- The moving lower finger of a pallet gripper: it presses a pallet's grip plate up against a fixed bar.
- Datum: the shoulder at the rear of the jaw's seat, distances forward.
- Seat: 28 mm long and 52 mm wide, with two M8 threads, 12 mm deep, at 14 mm and 14 mm either side of the middle.
- The seat lies 62 mm below the fixed bar when open, and can rise to 37 mm.
- Grip plates are 12 to 28 mm thick. They have two holes for 10 mm pins, at 154 and 202 mm.
- Clamping force 900 N, between the pins.
- Coolant and chips.
- 2,000 a year.

The thickness follows from the gap. Shut, the finger must still press on a 12 mm plate, so it needs at least 37 − 12 = 25 mm. Open, a 28 mm plate has to pass over pins that stand 7 mm proud, so it may have 62 − 28 − 7 = 27 mm at most. The finger has 26 mm, midway between the two. It is sawn to 218 mm from flat bar of 50.8 × 31.75 mm, the size of the fixed bar, milled to thickness on its underside, drilled and reamed.

The force acts 150 mm in front of the seat: 900 × 150 = 135 N m, or 24 MPa in the full section. The tip gives by about 0.3 mm. 6061-T6 carries that easily and keeps the moving jaw light.

Flat bar of 25.4 mm would need no milling, but on a 12 mm plate it would miss the 900 N. The jaw could squeeze by only 25.4 − 25 = 0.4 mm before its stroke ends, but at 900 N such a finger gives by 0.21 mm between the pins, and the fixed bar, aluminium of 50.8 × 31.75 mm that is free over 224 mm, by 0.36 mm. That would leave about 900 × 0.4 / 0.57 = 630 N. With 26 mm the squeeze is 26 − 25 = 1 mm, of which finger and fixed bar take 0.20 + 0.36 = 0.56 mm at 900 N, so the plate gets the full force. A 28 mm plate still passes with 27 − 26 = 1 mm to spare.

Two M8 screws hold the finger, with their heads sunk 9 mm, below the gripping face. In a grip they see about 4.8 kN each. The 10 mm dowel pins are pressed 13 mm deep into reamed blind holes.

The part in CadQuery (millimetres):

```python
"""Finger."""

import cadquery as cq

FINGER_T = 26  # milled: bar of 25.4 would run out of stroke on a 12 mm plate before it grips with 900 N
CLEARANCE = 9  # M8
COUNTERBORE = 14
SINK = 9  # depth of the counterbore
FINGER_HOLES = [(14, -14), (14, 14)]
PALLET_PINS = [(154, 0), (202, 0)]  # they enter the grip plate, 12 to 28 thick, of a pallet of up to 30 kg

result = (
    cq.Workplane("XY")
    .box(218, 2 * 25.4, FINGER_T, centered=(False, True, False))
    .faces(">Z")
    .workplane(origin=(0, 0, 0))
    .pushPoints(FINGER_HOLES)
    .cboreHole(CLEARANCE, COUNTERBORE, SINK)
    .faces(">Z")
    .workplane(origin=(0, 0, 0))
    .pushPoints(PALLET_PINS)
    .hole(10, 13)
)
```
